This hand-tightened nut keeps the flow spindle in the side of a beer tap, and the spindle must still turn freely once the nut is tight. Distances run outward from the tap's main axis: the housing's M17 x 1 boss starts at a shoulder at 17.5 mm and ends at 27.5 mm; the spindle's 12.92 mm barrel ends at 27.4 mm and continues as a 10 mm hub; a lever swinging round that hub leaves room up to 30.7 mm. Beer at 6 bar pushes the spindle outward with 80 N, the nut is in full view beside chromed parts, and production is 20,000 a year.

The nut's ceiling lands on the boss's end at 27.5 mm, while the spindle stops 0.1 mm short of it. Tightening therefore loads the boss and never the spindle. A 10.2 mm hole passes the hub and leaves a ledge that holds the 12.92 mm barrel against the 80 N.

It is turned from brass, knurled and chromed. The outside is 20.5 mm across and runs from 19 to 29.5 mm, so it clears both the boss's shoulder and the swinging lever. The outer corner is rounded to 3 mm, where fingers meet it.

The thread is 3.6 mm long and ends in a groove next to the ceiling; the rest of the skirt is plain. Taking half of the thread's cylinder as metal, 80 / (π × 16.5 × 3.6 / 2) gives 0.9 MPa, so strength decides nothing here.

The groove is 17.5 mm across and 1.5 mm wide, and gives the threading tool room to run out. Without it, the tool could not cut full turns up to the flat ceiling, and the unfinished last turn would stop the boss before the ceiling lands on it.

The part in CadQuery (millimetres):

```python
"""Side nut."""

from math import ceil, cos, pi, radians, sin, tan
import cadquery as cq

EDGE = 0.4  # broken edges
KNURL_PITCH, KNURL_HELIX = 1, 30  # diamond knurl
KNURL_DEPTH, KNURL_POINT = 0.25, 0.02  # its grooves and its points lie so far under the turned rim
SIDE_THREAD = (17, 1)
SIDE_END = 27.5
HUB_D = 10
SIDE_NUT_D, SIDE_NUT_Y, SIDE_NUT_END, SIDE_NUT_R = 20.5, 19, 29.5, 3
SIDE_NUT_THREAD_Y = 22  # the skirt is plain up to here, so that the pin on the spindle's inner end finds its slot before the thread takes
SIDE_NUT_RELIEF = (17.5, 1.5)  # diameter and width of the groove at the ceiling, where the threading tool runs out


def knurl(d, start, end):
    """A round of diameter d that is covered with the knurl's pyramids; it trims a piece's rim."""
    steps, rise = 2 * round(pi * d / KNURL_PITCH), KNURL_PITCH / 2 / tan(radians(KNURL_HELIX))
    rows = ceil((end - start) / rise) + 1

    def point(j, k):
        r, angle = d / 2 - (KNURL_DEPTH if (j + k) % 2 else KNURL_POINT), 2 * pi * j / steps
        return cq.Vector(r * cos(angle), r * sin(angle), start + (k - 0.5) * rise)

    rings = [[point(j, k) for j in range(steps)] for k in range(rows + 1)]
    flanks = [(ring[j], ring[(j + side) % steps], rings[k + up][j])
              for k, ring in enumerate(rings) for j in range(k % 2, steps, 2) for side in (-1, 1) for up in (-1, 1) if 0 <= k + up <= rows]
    faces = [cq.Face.makeFromWires(cq.Wire.makePolygon(corners, close=True)) for corners in (rings[0], *flanks, rings[-1])]
    return cq.Workplane(obj=cq.Solid.makeSolid(cq.Shell.makeShell(faces)))


def make_side_nut_blank():
    r, thread, hole = SIDE_NUT_D / 2, SIDE_THREAD[0] / 2, HUB_D / 2 + 0.1
    relief_d, relief_l = SIDE_NUT_RELIEF
    return (
        cq.Workplane("XZ")
        .moveTo(thread + EDGE, SIDE_NUT_Y)
        .lineTo(r - 0.3, SIDE_NUT_Y)
        .lineTo(r, SIDE_NUT_Y + 0.3)
        .lineTo(r, SIDE_NUT_END - SIDE_NUT_R)
        .tangentArcPoint((r - SIDE_NUT_R, SIDE_NUT_END), relative=False)
        .lineTo(hole, SIDE_NUT_END)
        .lineTo(hole, SIDE_END + 0.3)
        .lineTo(hole + 0.3, SIDE_END)
        .lineTo(relief_d / 2, SIDE_END)
        .lineTo(relief_d / 2, SIDE_END - relief_l)
        .lineTo(thread, SIDE_END - relief_l)
        .lineTo(thread, SIDE_NUT_THREAD_Y + EDGE)
        .lineTo(thread + EDGE, SIDE_NUT_THREAD_Y)
        .close()
        .revolve(360, (0, 0, 0), (0, 1, 0))
    )


result = make_side_nut_blank().intersect(knurl(SIDE_NUT_D, SIDE_NUT_Y, SIDE_NUT_END))
```
